Needed: the sideways guide for a lifting slide in a dusty foundry machine, one on each outer face, 100 a year.

- Datum: the slide's outer face, on the centre of a 40 mm shoulder axle that passes through.
- Seat: the mouth of a bore of 46.98 mm in that face. A needle bearing lies 5 mm inside it.
- Running faces: two upright rails of 450 HB steel, ground, 7 mm from the datum. They begin 26 mm either side of the axle's centre.
- Guide rollers 52 mm across stand 75 mm below and 150 mm above the axle.
- Side play: about 0.3 mm.
- Side load: about 1 kN when the slewing arm meets its stop; sliding speed 20 mm/s.
- Greasing is rare.

The disc rubs on hard rails with little grease, so it should be the softer partner and wear first. I turn it from phosphor bronze tube.

It is 6.7 mm thick, which leaves 0.3 mm to the rails. A diameter of 96 mm is about all there is room for: the lower roller's edge lies 49 mm from the axle's centre, and the disc reaches 48. Inside its chamfer it overlaps each rail by about 20 mm, and 1 kN on some 2,100 mm² gives 0.5 MPa.

A spigot 3 mm long and 47.06 mm in diameter is pressed into the bore's mouth. It needs no screws, and it stops 2 mm short of the bearing. The 40.3 mm bore clears the axle.

A 2 mm chamfer on the running side leads the slide in between the rails.

The part in CadQuery (millimetres):

```python
"""Guide disc."""

import cadquery as cq

HEAD_HALF = 100
RAIL_T = 20
SHIM_T = 3
RAIL_FACE = HEAD_HALF - SHIM_T - RAIL_T
RAIL_PLAY = 0.3
CHEEK_GAP = 80
SLIDE_T = 30
GUIDE_DISC_D = 96
PIN_D = 40
NEEDLE_D = 47
STUB_L, STUB_PRESS, MOUTH = 3, 0.08, 0.5  # each bronze ring is held by a spigot in the mouth of its bore
NEEDLE_SEAT = NEEDLE_D - 0.02

outside = GUIDE_DISC_D
inside = PIN_D + 0.3
high = RAIL_FACE - CHEEK_GAP / 2 - SLIDE_T - RAIL_PLAY
seat = NEEDLE_SEAT
edge = 2

ring = (
    cq.Workplane("XY")
    .circle(outside / 2)
    .extrude(high)
    .faces(">Z")
    .edges()
    .chamfer(edge)
    .faces("<Z")
    .workplane()
    .circle((seat + STUB_PRESS) / 2)
    .extrude(STUB_L)
    .faces(">Z")
    .workplane()
    .hole(inside)
)
ring = ring.faces("<Z").edges().chamfer(MOUTH)
ring = ring.faces(">Z").edges(cq.selectors.RadiusNthSelector(0)).chamfer(MOUTH)

result = ring
```
